On each pair of guide rods in a small walking robot, this block keeps the muscles seated and limits a slider to 5.4 mm of travel. The 1 mm rods are 7 mm apart. With their plane as datum, the slider's back lies 3.4 mm behind it. The slider's near end has a wall 1.2 mm long, followed by a groove in the back, 3.4 mm wide, 1 mm deep and 6.6 mm long. The muscles' flat end face bears on the block's other side. A separate cap, 6.4 mm long, presses on the rods from the front with 15 N, by one central M1.4 screw into the block. Knocks reach 5.6 N in either direction. It must come off sideways, with rods and slider in place. Forty are needed a year.

One block can stop the slider both ways. Its end face, 6.6 mm from the muscles, stops the inward stroke. A hook behind the slider reaches into the groove and catches the 1.2 mm wall after 5.4 mm.

The hook is 3 mm wide and 1.4 mm thick, and runs 0.2 mm clear of the slider's back. With 5.6 N on its lip, about 1.3 mm off the arm's centre, bending gives 7.3 / 0.98 = 7.4 MPa and the pull adds 1.3. Printed resin bears that.

The rods lie in half-round seats, open to the front, so the block lifts off sideways once the cap is gone. The rib between them stays 0.15 mm below the rods' fronts, so the cap squeezes the rods. The back is cut narrower beside the hook. It is printed with the seats away from the supports, which keeps them smooth.

The model, in CadQuery:

```python
"""Stop block. Z counts from the muscles' end face toward the slider. The front is toward -X, and the rods' plane lies at X = -1.4."""

import cadquery as cq

STROKE = 5.4                        # of a slider
PIN_D = 1                           # carbon rods, and ISO 2338 pins
SEAT_BORE = 1.05
PLAY = 0.2                          # between printed faces that slide
SNUG = 0.1                          # round a part that is only located
SEAT_SHIFT = (SEAT_BORE - PIN_D) / 2        # a clamped rod lies on the floor of its seat
SCREW_PILOT = 1.2
ROD_X, ROD_Y = -1.4, 3.5
BLOCK_T, BLOCK_W = 4, 9.4
CLAMP_X = ROD_X - PIN_D / 2         # a plate or cap bears on both rods
CLAMP_GAP = 0.15                    # and stays this clear of the rib between them, so that its screw squeezes the rods
STOP_L = 6.6
HOOK_W, HOOK_T, HOOK_L, HOOK_X, HOOK_WALL = 3, 1.4, 1, 1.2, 1.2


def clamp_block(length):
    """Block that holds the rods: they lie in half-round seats, and stand proud of the rib between them, which takes the screw."""
    body = cq.Workplane("XY", origin=(ROD_X, 0, 0)).box(
        BLOCK_T / 2 - ROD_X, BLOCK_W, length, centered=(False, True, False))
    rib = cq.Workplane("XY", origin=(CLAMP_X + CLAMP_GAP, 0, 0)).box(
        ROD_X - CLAMP_X - CLAMP_GAP, 2 * ROD_Y - SEAT_BORE - SNUG, length, centered=(False, True, False))
    seats = (
        cq.Workplane("XY")
        .pushPoints([(ROD_X - SEAT_SHIFT, -ROD_Y), (ROD_X - SEAT_SHIFT, ROD_Y)])
        .circle(SEAT_BORE / 2)
        .extrude(length)
    )
    return body.union(rib).cut(seats)


HOOK_Z = STOP_L + HOOK_WALL + STROKE

back = BLOCK_T / 2 + PLAY

# the back is cut away beside the hook
beside_hook = (
    cq.Workplane("XY", origin=(BLOCK_T / 2, 0, 0))
    .rarray(1, BLOCK_W, 1, 2)
    .rect(BLOCK_T, BLOCK_W / 2)
    .extrude(STOP_L)
)

# Hook that ends the slider's stroke
hook = (
    cq.Workplane("XZ")
    .polyline([(BLOCK_T / 2, 1), (back + HOOK_T, 3), (back + HOOK_T, HOOK_Z + HOOK_L), (HOOK_X, HOOK_Z + HOOK_L), (HOOK_X, HOOK_Z),
               (back, HOOK_Z), (back, STOP_L), (BLOCK_T / 2, STOP_L)])
    .close()
    .extrude(HOOK_W / 2, both=True)
)

pilot = (
    cq.Workplane("YZ", origin=(CLAMP_X, 0, STOP_L / 2))
    .circle(SCREW_PILOT / 2)
    .extrude(BLOCK_T)
)

result = clamp_block(STOP_L).cut(beside_hook).union(hook).cut(pilot)
```
